The polyethylene tank of a spraying drone is filled with pesticide through this neck, which stands on the tank's filler tower and must stay tight for good; 200 a year. Heights count from the tower's flat top, which has a 42 mm hole in a 2.8 mm wall. A deck with a 54 mm hole lies from 5.5 to 7 mm up, with a foam gasket of 49 mm bore under it, and above come a screw cap with an M48 × 3 thread, a flat seal and a skirt that ends 11.2 mm up, tightened with 2 N m, and a drop-in strainer with a 35.4 mm basket and a rim 39.4 mm across and 1 mm thick.

Polyethylene can't be glued reliably, so I turn the neck from HDPE rod and spin-weld it to the tank, like to like. A 42 mm spigot centres it in the hole, and the flange's underside gives a weld ring from 42 to 50 mm, about 580 mm². The cap's 2 N m shears that by only 0.15 MPa.

The flange is 9 mm thick, so it stands 2 mm proud of the deck: a spill stays outside, and the foam grips a plain 50 mm cylinder, not a thread. Above it a 5 mm relief lets the threading tool run out. The thread runs from 14 to 29.5 mm, and the cap engages it over about 11 mm, nearly four turns. The bore is 36 mm, for the basket, and leaves 3.9 mm of wall at the relief. A 40 mm seat, 1 mm deep, sinks the strainer's rim level with the top, so the cap's seal closes on both.

CAD program (CadQuery, mm):

```python
"""Filler neck."""

import cadquery as cq

LEAD_IN = 0.5
TANK_WALL = 2.8
NECK_THREAD, NECK_PITCH, NECK_BORE, NECK_SPIGOT, NECK_FLANGE, NECK_FLANGE_T, NECK_H = 48, 3, 36, 42, 50, 9, 29.5
STRAINER_SEAT = 40
STRAINER_RIM = 1

NECK_RELIEF = (NECK_THREAD - 1.4 * NECK_PITCH, 5)

bore, top, (relief, width) = NECK_BORE / 2, NECK_THREAD / 2, NECK_RELIEF

# Points (radius, z), for a revolve about z.
half_section = [
    (bore, -TANK_WALL),
    (NECK_SPIGOT / 2 - LEAD_IN, -TANK_WALL),
    (NECK_SPIGOT / 2, LEAD_IN - TANK_WALL),
    (NECK_SPIGOT / 2, 0),
    (NECK_FLANGE / 2, 0),
    (NECK_FLANGE / 2, NECK_FLANGE_T),
    (relief / 2, NECK_FLANGE_T),
    (relief / 2, NECK_FLANGE_T + width),
    (top, NECK_FLANGE_T + width),
    (top, NECK_H - 2),
    (top - 2, NECK_H),
    (STRAINER_SEAT / 2, NECK_H),
    (STRAINER_SEAT / 2, NECK_H - STRAINER_RIM),
    (bore, NECK_H - STRAINER_RIM),
]

neck = cq.Workplane("XZ").polyline(half_section).close().revolve(360, (0, 0, 0), (0, 1, 0))

result = neck
```
